The shaft carries two pedal cranks and a belt pulley. Distances are from the frame's middle plane, positive on the belt side. Two ball bearings, 25 mm bore and 12 mm wide, have their outer faces at +22 and −54. The crank eyes are 30 mm long with a 25 mm bore, outer faces at +106 and −106, each driven by an 8 × 7 × 25 key and held by an M8 end screw and washer. Both cranks are the same piece, turned round on the second side, with the keyway square to the arm; they must stand 180° apart. A 6 mm steel plate and the pulley's web, both bored 35.2 mm, fill the space from +31.5 to +40.5, and the plate is welded on. Bending reaches 140 N m at the +22 bearing, torque 135 N m. 20,000 a year.

Bending sets the size: 140 N m on a 25 mm journal is about 92 MPa, or 120 MPa with the full torque added, a third of the yield of S355, which also welds well to the pulley's plate. Fatigue is closer: the shaft turns under its load, so the bending reverses, and a sharp corner at +22 would about double the 92 MPa, to some 185, where ground S355 of this size endures about 190. So that corner has a 0.5 mm radius, which clears the bearing's 0.6 mm chamfer; the stress there is about 160 MPa, which holds with a margin of 1.2. I turn the shaft from bar, grind the seats and blacken it.

From the −105 end up to +22 it is one plain 25 mm diameter, so both bearings and their spacers slide on from that side. The first shoulder, 30 mm across, stops the inner ring at +22. A 35 mm collar from +26 to +44 centres plate and pulley on the same diameter. The shaft drops back to 30 mm, then to 25 mm at +76, where the crank bears.

Each end stops 1 mm inside the crank's face, so the washer clamps the crank and not the shaft. Both keyseats lie on the same side and are milled in one setting; with a crank turned round, that gives the 180°. The ends are tapped M8, 22 mm deep.

The model, in CadQuery:

```python
"""Crankshaft."""

import cadquery as cq

SIDES = -1, 1

TIGHT = 0.01  # off the diameter: the shaft's seats, g6, slide through the bearings by hand
B6005 = (25, 47, 12)
BEARING_Y = 22
SHAFT_COLLAR = 35
CRANK_T = 16
CRANK_Y = 90
EYE_L = 30
CRANK_KEY = (8, 7, 25, 4)
CRANK_FACE = CRANK_Y + CRANK_T
EYE_Y = CRANK_FACE - EYE_L


def spin(profile):
    return cq.Workplane("XZ").polyline(profile).close().revolve(360, (0, 0, 0), (0, 1, 0))


CRANK_JOURNAL = (B6005[0] - TIGHT) / 2  # radius
CRANK_STEP = 30
CORNER_R = 0.5  # at the shoulder that stops the bearing, against fatigue; it clears the bearing's 0.6 chamfer
SHAFT_END, TAP_DEPTH = CRANK_FACE - 1, 22
CRANKSHAFT = [(CRANK_JOURNAL - 0.5, -SHAFT_END), (CRANK_JOURNAL, 0.5 - SHAFT_END), (CRANK_JOURNAL, BEARING_Y), (CRANK_STEP / 2, BEARING_Y),
              (CRANK_STEP / 2, BEARING_Y + 1), (SHAFT_COLLAR / 2, BEARING_Y + 4), (SHAFT_COLLAR / 2, 44), (CRANK_STEP / 2, 49), (CRANK_STEP / 2, EYE_Y),
              (CRANK_JOURNAL, EYE_Y), (CRANK_JOURNAL, SHAFT_END - 0.5), (CRANK_JOURNAL - 0.5, SHAFT_END)]
CRANK_KEY_Y = (EYE_Y + SHAFT_END) / 2
CRANK_KEY_FLOOR = B6005[0] / 2 - CRANK_KEY[3]


def shaft(profile, tapped):
    """A turned shaft, with an M8 hole at the ends named by their sign."""
    body = spin([(0, profile[0][1]), *profile, (0, profile[-1][1])])
    for s in tapped:
        z = profile[-(s > 0)][1]
        body = body.cut(spin([(0, z), (4, z), (4, z - s * TAP_DEPTH), (3.4, z - s * TAP_DEPTH), (3.4, z - s * (TAP_DEPTH + 4)), (0, z - s * (TAP_DEPTH + 6))]))
    return body


key_width, key_height, key_length, _ = CRANK_KEY
keys = (
    cq.Workplane("XZ", origin=(0, CRANK_KEY_FLOOR, 0))
    .pushPoints([(0, s * CRANK_KEY_Y) for s in SIDES])
    .slot2D(key_length, key_width, 90)
    .extrude(-key_height)
)

shoulder = shaft(CRANKSHAFT, SIDES).faces(cq.selectors.NearestToPointSelector((0, 0, BEARING_Y)))
result = shoulder.edges(cq.selectors.RadiusNthSelector(0)).fillet(CORNER_R).cut(keys)
```
